Bar stock up to 28 mm thick passes through the middle of an air gripper, and a fixed tube must separate it from a cylinder at up to 8 bar. Measured from the tube's lower end, it stands in a 36 mm bore 6 mm deep with an O-ring of 1.5 mm cord at height 3, and is held at the top by another 36 mm bore from height 68.5 to a ledge at 72; both ledges have 32 mm holes. A quad ring of 36.17 mm bore and 2.62 cord, in a moving part with a 36.3 mm bore, slides along it between heights 33.5 and 47.8, and the tube is pushed up through this ring at assembly; the firm builds 400 grippers a year.

Pressure asks little here. With 35.85 mm outside and 32 inside, the wall is 1.9 mm, and 8 bar from outside gives 0.8 × 17.9 / 1.93 = 7.4 MPa. What matters is a round, smooth, hard track for the sliding ring. The tube is 6061-T6, turned inside and outside in one chucking from thick-walled stock, hard anodised and then polished where the seal runs, whichever end is up.

The 32 mm bore is flush with the holes in both ledges, so bar stock meets no step. The length of 71.8 mm leaves 0.2 mm between the ledges, and the tube is never squeezed.

Each end passes a seal at assembly. Both therefore have a cone, 0.6 mm deep and 1.2 long, that spreads the rubber instead of cutting it. With two equal ends and no shoulder, the tube also goes in either way up.

CAD program (OpenSCAD, mm):

```openscad
// Centre tube.

$fn = 192;

BORE_D = 32;
SEAL_LEAD = 0.6;    // cones that a seal slides over
SEAL_LEAD_L = 1.2;
HOUSING_H = 66;
BASE_T = 8;
TUBE_SEAT_Z = 2;
TUBE_D = 36;
TUBE_PLAY = 0.15;
TUBE_END_PLAY = 0.2;
TUBE_L = BASE_T + HOUSING_H - TUBE_SEAT_Z - TUBE_END_PLAY;

outer = (TUBE_D - TUBE_PLAY) / 2;
bore = BORE_D / 2;

module tube() {
    rotate_extrude()
        polygon([
            [bore, 0],
            [outer - SEAL_LEAD, 0],
            [outer, SEAL_LEAD_L],
            [outer, TUBE_L - SEAL_LEAD_L],
            [outer - SEAL_LEAD, TUBE_L],
            [bore, TUBE_L]
        ]);
}

tube();
```
